- Closes the strap channel of a thumb mount from the skin side, and keeps the mount from creeping along the strap.
- Datum: the mount's swivel axis, with the strap running along Y.
- Channel: X = -17.1 to 5.1, 1.5 mm deep. Strap: 1.8 mm thick silicone, with a 2.6 mm hole at (-6, 3).
- The mount takes two thread-forming screws, 2 mm with 3.8 mm countersunk heads, at (-19.1, 8) and (7.1, 8).
- A lip of the mount is in the way at X = 5.1 to 9.7, Y = -8 to -0.9.
- Foam is stuck over the outer face, so nothing may stand out of it.
- The wearer's clinic removes it now and then. Sweat, washing. Quantity: 100 a year.

Two things must hold the strap: friction and a positive catch. Drawn down onto the mount, the plate squeezes the strap from 1.8 to 1.5 mm. A stud of 2.5 mm diameter stands in the strap's 2.6 mm hole. It is 1.4 mm high, so it ends 0.1 mm short of the channel's floor and doesn't hold the plate off.

The plate is 2 mm thick, to add little height next to the skin. The screws' countersinks are 0.8 mm deep, which leaves 1.2 mm of nylon under the heads and a flush face for the foam.

It covers 31.4 mm across the strap. At the lip's corner the outline steps back, with 0.4 mm of clearance along both straight sides, and the outer corners are rounded by 2 mm. In the inside corner that would be too much: the lip's square corner would run 0.26 mm into the rounding, and the plate couldn't lie flat on the mount. The radius of that one corner is therefore 0.5 mm, which clears the lip by 0.36 mm.

Stud and plate are one piece of PA12, printed in powder with the stud up; at this quantity no tool is worth buying.

CAD program (CadQuery, mm):

```python
"""Pad clamp. X and Y run from the mount's swivel axis; Z = 0 is the mount's top face, 5.9 above the plate, and the skin side is down."""

import cadquery as cq

GAP = 0.4
LEAD_IN = 0.3
SMALL_CLEAR = 2.2
PAD_WALL, PAD_POST, PAD_SLOT, PAD_SLOT_X, PAD_SLOT_L = 4.4, 4.6, 1.5, -6, 22.2
PAD_FOOT = -11
PAD_CLAMP_T, PAD_CLAMP_TOP, PAD_CLAMP_STEP, PAD_CLAMP_R, STUD_Y, STUD_D, STUD_H = 2, -5, -0.5, 2, 3, 2.5, 1.4  # it steps back to pass the lip
PAD_CLAMP_STEP_R = 0.5  # in the step's inside corner, where the lip's square corner comes
CLAMP_SCREW_Y = 8
CLAMP_SCREW_PITCH = 26.2
CLAMP_SCREW_HEAD = 3.8

PAD_L, PAD_DEPTH = PAD_SLOT_L + 2 * PAD_POST, PAD_WALL + PAD_SLOT
CLAMP_FACE = -PAD_DEPTH - PAD_CLAMP_T

left, right = PAD_SLOT_X - PAD_L / 2, PAD_SLOT_X + PAD_L / 2
inside = (PAD_SLOT_X + PAD_SLOT_L / 2 - GAP, PAD_CLAMP_STEP)  # the corner beside the lip

clamp = (
    cq.Workplane("XY", origin=(0, 0, CLAMP_FACE))
    .polyline([
        (left, PAD_CLAMP_TOP),
        (inside[0], PAD_CLAMP_TOP),
        inside,
        (right, PAD_CLAMP_STEP),
        (right, -PAD_FOOT),
        (left, -PAD_FOOT),
    ])
    .close()
    .extrude(PAD_CLAMP_T)
    .edges("|Z and (<X or >X or <Y)")
    .fillet(PAD_CLAMP_R)
    .edges(cq.selectors.NearestToPointSelector((*inside, CLAMP_FACE + PAD_CLAMP_T / 2)))
    .fillet(PAD_CLAMP_STEP_R)
)

stud = (
    cq.Workplane("XY", origin=(PAD_SLOT_X, STUD_Y, -PAD_DEPTH))
    .circle(STUD_D / 2)
    .extrude(STUD_H)
    .faces(">Z")
    .edges()
    .chamfer(LEAD_IN)
)
clamp = clamp.union(stud)

# the screws go in from the skin side
skin_side = cq.Plane(origin=(PAD_SLOT_X, CLAMP_SCREW_Y, CLAMP_FACE), xDir=(1, 0, 0), normal=(0, 0, -1))
result = (
    clamp.copyWorkplane(cq.Workplane(skin_side))
    .pushPoints([(-CLAMP_SCREW_PITCH / 2, 0), (CLAMP_SCREW_PITCH / 2, 0)])
    .cskHole(SMALL_CLEAR, CLAMP_SCREW_HEAD, 90)
)
```
